Under a robot's serving tray, two crosswise rods come from the arms. At each side, one fore-and-aft part hangs beneath the rods and carries the tray on rubber mounts.

Distances run forwards from the rear rod.

- Rods: at 0 and 100 mm, each with a flat underside and an M6 thread.
- Rubber mounts: 15 mm in diameter, at 32 and 207 mm, standing on the part's top face, each with an M4 thread.
- Worst load: a guest presses on the tray's front corner with 100 N, which puts up to 140 N on the front mount.
- Room: 25 mm behind the rear rod, 230 mm ahead of it, 30 mm wide, and 25 mm down from the rods' flats including screw heads.
- Dry, enclosed. 200 a year.

The 140 N on the front mount act 107 mm beyond the front rod, so the section at that rod decides: 15 N m. Flat bar of 20 x 12 mm in 6061-T6, less the 6.6 mm screw hole, has (20 - 6.6) x 12² / 6 = 322 mm³ there, which gives 47 MPa. The alloy yields above 200, so the section is chosen for stiffness: the overhang itself bends about 0.3 mm.

The 20 mm width gives the 15 mm mounts a full seat. Length is 232 mm, with 9 to 11 mm of metal beyond the outer holes. Four plain holes, 6.6 mm for the rods and 4.5 mm for the mounts, are drilled straight through, so sawing and drilling are all the work. All screws go in from below, and with M6 heads 6 mm high the whole takes 18 mm of depth.

The model, in CadQuery:

```python
"""Tray rail. Forwards is -y, the rear rod is at y = -158, and the top face is z = 0."""

import cadquery as cq

ROD_YS = (-158, -258)
RAIL = (20, 12)
RAIL_ENDS = (-378, -146)
BOBBIN_YS = (-190, -365)
CLEAR = {3: 3.4, 4: 4.5, 5: 5.5, 6: 6.6, 8: 9}  # ISO 273 clearance holes

result = (
    cq.Workplane("XY", origin=(0, sum(RAIL_ENDS) / 2, 0))
    .box(RAIL[0], RAIL_ENDS[1] - RAIL_ENDS[0], RAIL[1], centered=(True, True, False))
    .translate((0, 0, -RAIL[1]))
)

for ys, d in ((ROD_YS, 6), (BOBBIN_YS, 4)):
    holes = cq.Workplane("XY").pushPoints([(0, y) for y in ys]).circle(CLEAR[d] / 2).extrude(-RAIL[1])
    result = result.cut(holes)
```
